- Holds the tool flange's bearing in a robot's wrist head, and carries the outer oil seal.
- Datum: the head's lower face, 122 mm across, cut off flat on one side, 52 mm from the bore's axis. On that side the wrist's cheek passes about 60 mm from the axis as the wrist bends.
- The bearing's outer ring, 90 mm across and about 5 mm thick, ends 2 mm inside a 90 mm bore. It must be clamped without play.
- At the bore's mouth is a recess of 92.3 mm, 1.9 mm deep, for an O-ring of 1.5 mm cord.
- The seal is 70 × 80 × 6 mm and runs on the flange's 70 mm neck.
- The flange, 100 mm across, turns 8 mm below the datum.
- Load: a 20 kg tool hangs from the bearing and tilts it with 35 N m.
- Splashes from outside, oil inside; 1,500 a year.

One turned ring does all three jobs: it clamps the bearing, houses the seal and closes the O-ring's groove. It is C45, blackened.

A spigot of 89.92 mm enters the head's bore and presses on the bearing's outer ring. It is made 2.6 mm long and faced at assembly, to 2.1 mm where the ring lies 2 mm deep. The retainer's flange therefore stands 0.1 mm off the head, and the screws clamp the bearing, not the casting. The spigot also forms the inner wall for the O-ring.

A spigot simply turned to 2.1 mm may leave the bearing loose. The 2 mm are what a 13 mm bearing leaves of a 15 mm bore. At general tolerances that bore may be 0.2 mm deeper and the spigot 0.1 mm shorter, which turns the 0.1 mm of clamping into 0.2 mm of play. The spigot therefore has 0.5 mm of stock: in the deepest bore it needs 2.3 mm, and at its shortest it has 2.5 mm. At assembly, before the seal goes in, it is faced to the ring's measured depth plus 0.1 mm. That takes off the chamfers at its end, so the edges are broken again, or they would cut the O-ring.

The bore is 80 mm right through, to take the seal. The outer face stops 7 mm below the datum, 1 mm short of the turning flange.

Six M4 screws lie on a 108 mm circle, just outside that flange, with their heads sunk 3.5 mm. The worst one carries 4 × 35/(6 × 0.108) + 196/6 = 250 N, little for an M4. The spot faces run out through the 116 mm rim. On the head's flat side the rim overhangs by 6 mm and clears the cheek by about 2 mm, so it can't grow.

The model, in CadQuery:

```python
"""Retainer of the tool flange's bearing. z points up into the head, and z = 0 lies 82 mm above the head's lower face."""

import cadquery as cq

HAND = 100
LEAD_IN = 0.5
SLIP = 0.04
CLAMP_GAP = 0.1
FACING = 0.5  # stock on the spigot's end, which is faced at assembly to the bearing ring's measured depth plus the clamp gap
CLEAR = {3: 3.4, 4: 4.5, 5: 5.5, 6: 6.6, 8: 9, 10: 11, 12: 13.5, 16: 18}  # ISO 273, medium
J6_RETAINER_SCREWS = (6, 108)  # count, circle diameter
HEAD_BOTTOM = -82
J6_BEARING_Z = -80
FLANGE_THICK = 10

RETAINER_FACE = -HAND + FLANGE_THICK + 1
RETAINER_SCREW_SEAT = HEAD_BOTTOM - 3.5

flange_top = HEAD_BOTTOM - CLAMP_GAP
spigot_end = J6_BEARING_Z + FACING
screw_count, screw_circle = J6_RETAINER_SCREWS

spigot = (
    cq.Workplane("XY", origin=(0, 0, flange_top))
    .circle((90 - 2 * SLIP) / 2)
    .extrude(spigot_end - flange_top)
    .faces(">Z")
    .edges()
    .chamfer(LEAD_IN)
)

result = (
    cq.Workplane("XY", origin=(0, 0, RETAINER_FACE))
    .circle(116 / 2)
    .extrude(flange_top - RETAINER_FACE)
    .edges("%CIRCLE")
    .chamfer(LEAD_IN)
    .union(spigot)
    # bearing bore, chamfered at both ends
    .faces(">Z")
    .workplane(origin=(0, 0, spigot_end))
    .hole(80)
    .edges(cq.selectors.RadiusNthSelector(0))
    .chamfer(LEAD_IN)
    # screw holes, with their heads sunk into the lower face
    .faces("<Z")
    .workplane(origin=(0, 0, RETAINER_FACE))
    .polarArray(screw_circle / 2, 0, 360, screw_count)
    .cboreHole(CLEAR[4], 14, RETAINER_SCREW_SEAT - RETAINER_FACE)
)
```
